- Needed: the pin on which a wheel-carrying arm of a 1-tonne mobile robot rocks, 3.5 degrees each way at most.
- It sits in two cheeks, each 12 mm thick with a 25 mm reamed eye, 68 mm apart.
- Between them the arm turns on it in two oil-filled bronze bushes of 25 mm bore, centred 17.5 mm either side of the middle.
- Worst bush loads, at a floor joint: 9.3 kN on one, and 4.5 kN the opposite way on the other.
- A keeper plate 5 mm thick lies on one cheek's outer face, its straight edge 8.5 mm from the pin's axis. It must stop the pin from sliding and from turning.
- Nothing may stand out beyond the other cheek.
- Fitters push it in and draw it out by hand. 600 a year.

Taking the cheeks as supports 80 mm apart, the two bush loads bend the pin with about 120 N m. At 25 mm diameter that is 80 MPa, so strength is easy and wear decides the material. Bronze bushes want a hard, smooth partner: I turn the pin from 42CrMo4, harden it and grind it to 24.95 mm, which slides into the eyes by hand.

It is 106 mm long. That covers the 92 mm over both cheeks, flush at the far side, and leaves 14 mm standing out at the keeper's.

There a slot 5.2 mm wide takes the 5 mm keeper. Its floor is a flat 8.5 mm from the axis, so the keeper's edge blocks turning, and the slot's sides block sliding. Beyond the slot, 8.8 mm of full section remains to take the end push and to grip when the pin is drawn. Both ends have 1 mm chamfers.

CAD program (FreeCAD, mm):

```python
"""Pivot pin."""

import FreeCAD as App
import Part
from FreeCAD import Vector

THICK = 12
PIN_D = 25
BOSS_L = 60
BOSS_BORE = 32
END_PLAY = 0.5
PIVOT_BUSH = dict(inside=PIN_D, outside=BOSS_BORE, length=32, flange_d=39, flange_t=3.5)  # ISO 2795
PIN_OUT = 14
PIN_SLOT = (5.2, 4)
SLIP = 0.05
CHAMFER = 1
CHEEK_GAP = BOSS_L + 2 * (PIVOT_BUSH["flange_t"] + END_PLAY)
CHEEK_OUT = CHEEK_GAP / 2 + THICK
PIN_L = 2 * CHEEK_OUT + PIN_OUT

pin = Part.makeCylinder((PIN_D - SLIP) / 2, PIN_L)
pin = pin.makeChamfer(CHAMFER, [e for e in pin.Edges if isinstance(e.Curve, Part.Circle)])

slot = Part.makeBox(
    PIN_D, 2 * PIN_SLOT[1], PIN_SLOT[0],
    Vector(-PIN_D / 2, -PIN_D / 2 - PIN_SLOT[1], PIN_L - PIN_OUT),
)

result = pin.cut(slot)
Part.show(result)
```
